Left leg of a toy robot; folded, it is half the casing round a pistol's barrel. Datum: bore axis at the muzzle; x back, y up, w out, mm.
- Barrel: 16.6 across at x 1, 25 at x 101.
- Hinge: vertical axis at x 105.5, w 22; opens 20°. Its bracket lies on a face at w 20, with 2.3 x 8 screws at (94.5, ±7.7) and two keels down to w 16.7.
- Right leg: has a 0.7 deep lip at (22.7, -14.1), 2.9 past the middle plane, and a socket for a 2 mm cone at (14, 22). It should let go below 10 N at the foot.
- Wheel: a 4.6 stud at (16.5, -9.5). Side skirt: 2.4 pegs at (42, -9.3) and (67, -14.2).
- Vent panel inside: 2.5 holes at (29, 2.5) and (72.3, 0).
- Body begins at x 99, and at x 95 below y -19.4.
- Under the leg: the body's beam, top at y -23, from x 71 back; the dart holder, top at y -23.2, from x 21 to 70.7.
- Abuse: 70 N at the foot.
- 50,000 a year.

Folded, the leg must surround a barrel that stays behind when it opens. So it is an open shell in ABS, injection moulded, with 1.8 mm walls, and nothing in it reaches round the barrel.

The latch is moulded in: a blade 5.2 mm wide and 2.6 mm thick with a 0.7 mm barb, 21 mm from its root. Bending it 0.65 mm takes 3.4 N. Over the 45° barb that becomes about 6.4 N, or 5 N at the foot. The mould reaches through a window in the wall to form the barb's back. A cone peg lines up the toes.

The hinge loads the wall hard, because the foot is 105 mm away. Three 1.2 mm ribs cross the leg at x 76, 80.6 and 85.3, and two more tie them to the screw bosses; a slot takes the keels. Pushed past its stop, the leg bears on the bracket's nose and hangs on the screws, 94 mm from the foot. A nose at x 84.5, only 10 mm from the screws, would press with 94 / 10 = 9.4 times the push at the foot, and I'd expect yielding from about 36 N, half the 70 N asked. So the nose reaches forward to x 74.5, over the first rib. At 20 mm from the screws it presses with 4.7 times the push, which lifts the yield to about 36 x 9.4 / 4.7 = 72 N, just over the 70 asked.

I ask the bracket's designer for that nose, 10 mm longer, and for rails 3 mm higher. Without them 70 N would bend the longer nose at about 95 MPa where the keels begin, and acetal yields at about 65; with them it is about 50. The right leg takes the same bracket, so I ask its designer for the same rib and slot.

At the front, a half ring that flares from 11.8 to 14 mm in radius forms the muzzle and part of the sole.

The model, in FreeCAD:

```python
"""Leg left."""

import math
import FreeCAD as App
import Part
from FreeCAD import Vector

WALL, THIN = 1.8, 1.5
DRAFT, RIB_DRAFT = 2, 0.6
SEAM = 0.1  # each moving half stands this far off the middle plane
PLAY = 0.2
PILOT_D = 1.9
BOSS_D = 4.6
STUD_D, PEG_D, PEG_PLAY = 4.6, 2.4, 0.1
BARB, BARB_ANGLE, BARB_W, LATCH_TIP, SHUT_OFF = 0.7, 45, 3, 5.8, 2.2  # the barb's crest and the tip lie so far past the middle plane
NOSE_LATCH = (22.7, -14.1), 90, 5.2, 2.6, 20  # place of the hook's face, way of its barb, width, thickness, outside of the shell
CONE_D, CONE_L, CONE_ANGLE, CONE_POST_D = 2, 2, 18, 3.6
HIP_W = 20
BARREL_TIP = 1
FLANGE_X = 101.5
BARREL_OUTSIDE = [(BARREL_TIP, 8.3), (46, 8.75), (48, 11.5), (52, 11.55), (52, 11.75), (55, 11.8), (55, 12), (FLANGE_X, 12.5)]
HIP_X = 105.5
HIP_OUT = 22
KNUCKLE_R = 3.7
BRACKET_H = 6.2
BRACKET_NOSE = 74.5  # 20 ahead of the screws, to halve the forces on the wall
BRACKET_SCREWS = [(94.5, 7.7), (94.5, -7.7)]
KEEL = [(-18, -2), (-12, -5.3), (-4.4, -5.3), (-2.2, -2.9), (-2.2, -2)]  # under each rail of the bracket, sunk into leg and pelvis
LEG = [(5.4, 15.5), (5.4, -20.6, 11.1), (23, -20.6), (25, -22.5), (94.6, -22.5), (94.6, -19), (98.6, -19), (98.6, 15.5)]
LEG_BEVEL = (12.5, HIP_W), (15.5, 16.5)
LEG_RIB_T, CROSS_RIBS, CROSS_RIB_W, BRACKET_BOSS_W = 1.2, (76, 80.6, 85.3), 7, 12  # ribs behind the hip's bracket: thickness, places and tips
KNEE = [(71, 6), (98.6, 6), (98.6, 23.5), (90, 28), (71, 15)]
KNEE_FACETS = [((71, 14, 17), (90, 28, 15.5), (90, 14, HIP_W)), ((90, 28, 15.5), (90, 14, HIP_W), (99, 14, 19.5))]
TOE, TOE_W, TOE_LEAN = [(5.4, 9), (33, 9), (33, 15), (18, 34), (8, 34), (5.4, 14)], 15, ((18.5, 14.2), (34, 6))
TOE_FRONT = (5.6, 18, 11), (8, 34, 3.5), (8, 18, 14.5)
TOE_BAND = [(6, 13), (33.5, 13), (33.5, 15.5), (31, 18.7), (6.6, 18.7)]
TOE_STEP, TOE_CAP = (6.4, 33.5, 13, 16.7), [(8.3, 33), (17.7, 33), (17, 34.7), (8.6, 34.7)]
TOE_VENT, TOE_RIBS, TOE_RIB_PITCH = [(9.6, 20), (25, 20), (16.2, 32.4), (11.2, 32.4)], 5, 2.55
SHIN_PLATE, SHIN_PLATE_TAPER = [(32, 9), (49, 9), (48, 18.3), (32, 18.3)], ((32, 13), (49, 9.5))
LOUVRE_X, LOUVRE_PITCH, LOUVRES, LOUVRE_W = 53, 4.5, 4, 14
MUZZLE_RING, RING_ROOM = [(0, 8.6), (0.4, 11.8), (6.5, 14), (6.5, 8.6)], [(1.8, 0), (2.3, 10.5), (8.5, 12.2), (8.5, 0)]
HEEL_TAB = (72, 92, -21.7, -17.8), 22.5
VENT_WINDOW = [(32, 3.5), (35, -5), (68, -10), (70, -8), (70, 7.5), (67.5, 10.3), (27, 10.3)]
VENT_PEGS = [(29, 2.5), (72.3, 0)]
WHEEL_AT = (16.5, -9.5)
WHEEL_R = 13
FENDER_R, FENDER_TOP_R, FENDER_H, FENDER_ARC = 19.5, 15.6, 4, (28, 140)
SKIRT_PEGS, NOSE_PEG = [(42, -9.3), (67, -14.2)], (14, 22)

X_AXIS, Z_AXIS = Vector(1, 0, 0), Vector(0, 0, 1)


def rect(x0, x1, y0, y1):
    return [(x0, y0), (x1, y0), (x1, y1), (x0, y1)]


def both(half):
    """A whole outline from its half at +y."""
    return [*((x, -y) for x, y in half), *reversed(half)]


def along_x(a, b):
    """The facet through two (y, z) points that runs along X."""
    return (0, *a), (100, *a), (0, *b)


def along_y(a, b):
    """The facet through two (x, z) points that runs along Y."""
    return (a[0], 0, a[1]), (a[0], 100, a[1]), (b[0], 0, b[1])


def trimmed(solid, facet, inside, out=0):
    """A solid without what lies beyond a facet, seen from the point inside, the facet moved outward by out."""
    a, b, c = (Vector(*p) for p in facet)
    normal = (b - a).cross(c - a).normalize()
    if normal.dot(a - inside) < 0:
        normal = normal * -1
    return solid.cut(Part.makeCylinder(200, 100, a + normal * out, normal))


def polygon(points):
    """The face of a closed polygon."""
    return Part.Face(Part.makePolygon([*points, points[0]]))


def corners(outline, inset, z):
    """The corners of a counterclockwise outline at height z, its edges moved inward by inset."""
    points, places = [Vector(p[0], p[1], z) for p in outline], []
    for k, point in enumerate(points):
        a = (point - points[k - 1]).normalize()
        b = (points[(k + 1) % len(points)] - point).normalize()
        places.append(point + Vector(-a.y - b.y, a.x + b.x, 0) * (inset / (1 + a.dot(b))))
    return places


def block(x0, x1, y0, y1, z0, z1):
    return Part.makeBox(x1 - x0, y1 - y0, z1 - z0, Vector(x0, y0, z0))


def pad(outline, base, top, wall=0, facets=(), taper=DRAFT):
    """An outline extruded from base to top with draft, and cut by facets.
    With wall: the room inside it, open at the base.
    A third number at a lower left, square corner is its radius."""
    length = abs(top - base) - wall
    lean = length * math.tan(math.radians(taper))
    low = corners(outline, wall, base)
    high = corners(outline, wall + lean, base + math.copysign(length, top - base))
    floor = polygon(low)
    sides = [polygon([low[k - 1], low[k], high[k], high[k - 1]]) for k in range(len(low))]
    solid = Part.makeSolid(Part.Shell([floor, polygon(high), *sides]))
    for x, y, radius in (p for p in outline if len(p) > 2):
        centre = Vector(x + radius, y + radius, base)
        quarter = Part.makeCone(radius - wall, radius - wall - lean, length, centre, Z_AXIS, 90)
        quarter.rotate(centre, Z_AXIS, 180)
        solid = solid.cut(block(x - 1, centre.x, y - 1, centre.y, base - 1, top + 1)).fuse(quarter).removeSplitter()
    for facet in facets:
        solid = trimmed(solid, facet, floor.CenterOfMass, -wall)
    return solid


def rib(x0, x1, y0, y1, tip, root):
    """A rib or a slot of these sizes at its tip, thicker toward its root."""
    return pad(rect(x0, x1, y0, y1), tip, root, taper=-RIB_DRAFT)


def post(at, d, tip, root, taper=RIB_DRAFT):
    """A boss, peg or cored hole of diameter d at its tip, thicker toward its root."""
    length = abs(root - tip)
    return Part.makeCone(d / 2, d / 2 + length * math.tan(math.radians(taper)), length, Vector(*at, tip), Vector(0, 0, root - tip))


def cored(at, d, mouth, floor):
    """A hole of diameter d at its mouth, narrower toward its floor."""
    return post(at, d, mouth, floor, -RIB_DRAFT)


def pin(at, d, z0, z1):
    """A short peg or a hole, without draft."""
    return Part.makeCylinder(d / 2, z1 - z0, Vector(*at, z0))


def turned(profile):
    """A profile of (x, radius) revolved about X."""
    return polygon([Vector(x, r, 0) for x, r in profile]).revolve(Vector(0, 0, 0), X_AXIS, 360)


def spun(profile, at):
    """A profile of (radius, z) revolved about Z, standing at a point."""
    return polygon([Vector(r, 0, z) for r, z in profile]).revolve(Vector(0, 0, 0), Z_AXIS, 360).translated(Vector(*at, 0))


def latch_body(latch, profile, half, draft):
    """A profile of (way of the barb, outward) at a latch, of this half width just past its tip, and wider toward the outside."""
    at, way, *_, outside = latch
    sides = pad(rect(-10, 10, -half, half), -LATCH_TIP - 1, outside + 1, taper=-draft)
    body = polygon([Vector(x, 10, z) for x, z in profile]).extrude(Vector(0, -20, 0)).common(sides)
    return body.rotated(Vector(0, 0, 0), Z_AXIS, way).translated(Vector(*at, 0))


def latch_hook(latch):
    """A springy blade on the left half, whose barb reaches into the right."""
    *_, width, thick, outside = latch
    root, back = outside - 0.5, BARB / math.tan(math.radians(BARB_ANGLE)) - BARB_W
    lean = (root - back) * math.tan(math.radians(RIB_DRAFT))
    return latch_body(latch, [(-thick - lean - 0.05, root), (-thick, -LATCH_TIP), (-0.7, -LATCH_TIP), (BARB, -BARB_W - 0.4), (BARB, -BARB_W), (0, back), (-lean, root)], width / 2, RIB_DRAFT)


def latch_window(latch):
    """The mould forms the back of the barb through this window, which a cemented piece covers."""
    *_, width, _, outside = latch
    top, back = outside + 0.01, BARB / math.tan(math.radians(BARB_ANGLE)) - BARB_W
    lean, shut = (top * math.tan(math.radians(angle)) for angle in (RIB_DRAFT, SHUT_OFF))
    return latch_body(latch, [(-lean - 0.05, top), (0, back), (BARB, -BARB_W), (BARB + 1.3, -BARB_W), (BARB + 1.4 + shut, top)], width / 2 + 0.2, SHUT_OFF)


def cone_peg(at):
    return post(at, CONE_D, -CONE_L, SEAM, CONE_ANGLE)


def leg_blocks(wall=0):
    return [pad(LEG, SEAM, HIP_W, wall, [along_x(*LEG_BEVEL)]), pad(KNEE, SEAM, HIP_W, wall, KNEE_FACETS),
            pad(TOE, SEAM, TOE_W, wall, [along_x(*TOE_LEAN), TOE_FRONT]), pad(SHIN_PLATE, SEAM, 13, wall, [along_y(*SHIN_PLATE_TAPER)])]


def near_half(solid):
    return solid.common(block(-50, 50, -50, 50, SEAM, 50))


def leg_skin():
    toe_vent = trimmed(pad(TOE_VENT, 4, TOE_W + 1, taper=0), along_x(*TOE_LEAN), Vector(0, 0, 0), 0.7)
    toe_gaps = [block(0, 40, y - 0.25, y + 0.25, 0, 20) for y in (TOE_VENT[0][1] + TOE_RIB_PITCH * k for k in range(1, TOE_RIBS))]
    fender = spun([(WHEEL_R + 0.6, HIP_W - 1), (FENDER_R + 0.9, HIP_W - 1), (FENDER_TOP_R, HIP_W + FENDER_H), (WHEEL_R + 0.8, HIP_W + FENDER_H)], WHEEL_AT)
    arc = [(WHEEL_AT[0] + 30 * math.cos(math.radians(a)), WHEEL_AT[1] + 30 * math.sin(math.radians(a)))
           for a in (FENDER_ARC[0], sum(FENDER_ARC) / 2, FENDER_ARC[1])]
    fender = fender.common(pad([WHEEL_AT, *arc], HIP_W - 2, HIP_W + 6))
    fender = fender.common(pad(rect(LEG[0][0] + 0.9, 50, -20, 20), HIP_W - 2, HIP_W + 6))

    first, *others = leg_blocks()
    others += [pad(TOE_BAND, SEAM, TOE_W + 0.6, facets=[TOE_FRONT]), pad(rect(*TOE_STEP), SEAM, TOE_W + 1.4, facets=[TOE_FRONT]), pad(TOE_CAP, SEAM, 3.2)]
    others.append(toe_vent.cut(toe_gaps))
    for x in (LOUVRE_X + LOUVRE_PITCH * k for k in range(LOUVRES)):
        others.append(pad([(x, 14), (x + 4, 14), (x + 4, 16.4), (x, 17)], SEAM, LOUVRE_W, taper=1.5))
    others.append(near_half(turned([(0, 0), *MUZZLE_RING[:3], (MUZZLE_RING[2][0], 0)])))
    others.append(fender)
    others.append(pad(rect(*HEEL_TAB[0]), HIP_W - 1, HEEL_TAB[1], taper=8))
    return first.multiFuse(others).removeSplitter()


def leg_keel_way():
    """The bracket's keels sink into this slot, which the bracket covers."""
    outline = both([(HIP_X + x, bracket_half_width(x)) for x in (KEEL[0][0] - 0.1, -KNUCKLE_R)])
    return pad(outline, HIP_OUT + KEEL[1][1] - 0.2, HIP_W + 1, taper=-SHUT_OFF)


def leg_ribs():
    """Three ribs cross the leg under the bracket's nose, and two tie them to its screws' bosses; they take the push of the hip's stop."""
    half = LEG_RIB_T / 2
    return [*(rib(x - half, x + half, LEG[3][1], KNEE[3][1], CROSS_RIB_W, HIP_W) for x in CROSS_RIBS),
            *(rib(CROSS_RIBS[0], x, y - half, y + half, BRACKET_BOSS_W, HIP_W) for x, y in BRACKET_SCREWS)]


def bracket_half_width(x):
    """Of the bracket's tapering nose, at x from the hip's axis."""
    nose = BRACKET_NOSE - HIP_X
    return 2.4 + (BRACKET_H - 2.5) * min(1, (x - nose) / (-KNUCKLE_R - nose))


first, *others = leg_blocks(WALL)
room = first.multiFuse([*others, near_half(turned(RING_ROOM))]).removeSplitter()
bosses = [*(post(at, BOSS_D, BRACKET_BOSS_W, HIP_W) for at in BRACKET_SCREWS), *(pin(at, PEG_D, HIP_W - WALL - THIN, HIP_W) for at in VENT_PEGS),
          post(NOSE_PEG, CONE_POST_D, 0, TOE_W)]

part = leg_skin().cut(room.cut([*bosses, *leg_ribs()])).removeSplitter()
part = part.cut([
    Part.makeCylinder(MUZZLE_RING[0][1], 4, Vector(3, 0, 0), Vector(-1, 0, 0)),
    Part.makeCylinder(BARREL_OUTSIDE[-1][1] + 0.3, HIP_X - CROSS_RIBS[0] + LEG_RIB_T, Vector(HIP_X, 0, 0), Vector(-1, 0, 0)),
])
part = part.cut(pad(VENT_WINDOW, HIP_W - WALL - 0.01, HIP_W + 0.01, taper=0))
part = part.cut([cored(at, PILOT_D, HIP_W, BRACKET_BOSS_W - 1) for at in BRACKET_SCREWS])
part = part.cut([pin(at, PEG_D + PEG_PLAY, HIP_W - 3, HIP_W + 1) for at in SKIRT_PEGS])
part = part.cut(pin(WHEEL_AT, STUD_D + PLAY, HIP_W - 3, HIP_W + 1))
part = part.cut(leg_keel_way()).removeSplitter()
part = part.multiFuse([cone_peg(NOSE_PEG), latch_hook(NOSE_LATCH)]).removeSplitter()
part = part.cut(latch_window(NOSE_LATCH))

result = part.removeSplitter()
Part.show(result)
```
